Design the fixed core of a small outrunner motor for a quadcopter. Heights are in mm above the face that sits on the arm.

- Foot: four M3 screws on a 19 mm circle come up from below and reach no higher than 4.
- Shaft: it runs in two 5 x 11 x 5 ball bearings, at heights 2.5 to 7.5 and 15.5 to 20.5. A washer and O-ring under the lower bearing draw the two towards each other.
- Wound stator: 14 mm bore, from 8.5 to 20.5. Its yoke is a ring only 1.5 mm thick, and its coils hang down to 6.6.
- The turning ring outside ends at 7.5.
- Loads: 25 N of thrust upwards and 0.35 N m of torque.
- The air gap is 0.25 mm, so stator and bearings must share one axis.
- 20,000 a year.

One axis for everything means a turned part, with stator seat and bearing seats in a single piece of 7075-T6 bar.

The bearings press into 10.985 mm seats from both ends, against a 9.5 mm shoulder bore that takes their preload. The wall round the upper one is 1.5 mm.

A press fit would stretch the stator's thin yoke, so the pilot is 13.96 mm, with 0.04 mm of play, and the stator is bonded over its full height. The torque puts 0.35 / 0.007 = 50 N on 14π x 12 = 528 mm² of glue, only 0.1 MPa. Below it, the post steps out to 15.5 mm and gives the stator a ledge at 8.5.

The flange is 28 mm across and 4 mm thick, tapped right through for the full screw length, and stays 2.6 mm under the coils. Four curved slots lighten it.

The model, in FreeCAD:

```python
"""Motor base."""

import FreeCAD as App
import Part
from FreeCAD import Vector
from math import cos, radians, sin

M3 = 3
MOTOR_PCD = 19
BASE_D, BASE_T, BASE_CHAMFER = 28, 4, 1
BASE_VENT_R, BASE_VENT_W, BASE_VENT_SPAN = 10.5, 4, 26
BEARING_D = 11
BEARING_W = 5
BEARING_SHOULDER = 9.5
STATOR_H = 12
STATOR_BORE = 14
STATOR_Z = 8.5
STATOR_SEAT_D = 15.5
STATOR_TOP = STATOR_Z + STATOR_H
BEARING_SEAT = BEARING_D - 0.015  # N7
BEARINGS_Z = (2.5, STATOR_TOP - BEARING_W)
STATOR_PILOT = STATOR_BORE - 0.04  # the stator slips on and is bonded over its whole height with retaining compound
LEAD_IN = 0.3


def polar(angle, along, across=0):
    """A point so far along a line at this angle from the motor's axis, and so far to the left of it."""
    a = radians(angle)
    return Vector(along * cos(a) - across * sin(a), along * sin(a) + across * cos(a), 0)


MOTOR_HOLES = [polar(45 + 90 * k, MOTOR_PCD / 2) for k in range(4)]


def curved_slot(radius, span, width):
    """A slot round the origin, with its middle on +x."""
    inner, outer, end = radius - width / 2, radius + width / 2, span / 2
    arcs = [
        Part.Arc(polar(-end, outer), polar(0, outer), polar(end, outer)),
        Part.Arc(polar(end, outer), polar(end, radius, width / 2), polar(end, inner)),
        Part.Arc(polar(end, inner), polar(0, inner), polar(-end, inner)),
        Part.Arc(polar(-end, inner), polar(-end, radius, -width / 2), polar(-end, outer)),
    ]
    return Part.Face(Part.Wire([arc.toShape() for arc in arcs]))


def turned(profile):
    """A solid turned about Z from a half section in the XZ plane, given as radius and height."""
    points = [Vector(r, 0, z) for r, z in profile]
    face = Part.Face(Part.makePolygon(points + points[:1]))
    return face.revolve(Vector(0, 0, 0), Vector(0, 0, 1), 360)


pilot, bore, shoulder = STATOR_PILOT / 2, BEARING_SEAT / 2, BEARING_SHOULDER / 2
base = turned([(bore + LEAD_IN, 0), (BASE_D / 2, 0), (BASE_D / 2, BASE_T - BASE_CHAMFER), (BASE_D / 2 - BASE_CHAMFER, BASE_T), (STATOR_SEAT_D / 2, BASE_T),
               (STATOR_SEAT_D / 2, STATOR_Z), (pilot, STATOR_Z), (pilot, STATOR_TOP - LEAD_IN), (pilot - LEAD_IN, STATOR_TOP), (bore + LEAD_IN, STATOR_TOP),
               (bore, STATOR_TOP - LEAD_IN), (bore, BEARINGS_Z[1]), (shoulder, BEARINGS_Z[1]), (shoulder, BEARINGS_Z[0] + BEARING_W),
               (bore, BEARINGS_Z[0] + BEARING_W), (bore, LEAD_IN)])
holes = [Part.makeCylinder(M3 / 2, BASE_T, p) for p in MOTOR_HOLES]
vent = curved_slot(BASE_VENT_R, BASE_VENT_SPAN, BASE_VENT_W).extrude(Vector(0, 0, BASE_T))
vents = [vent.rotated(Vector(0, 0, 0), Vector(0, 0, 1), 90 * k) for k in range(4)]
base = base.cut(holes + vents)

result = base
Part.show(result)
```
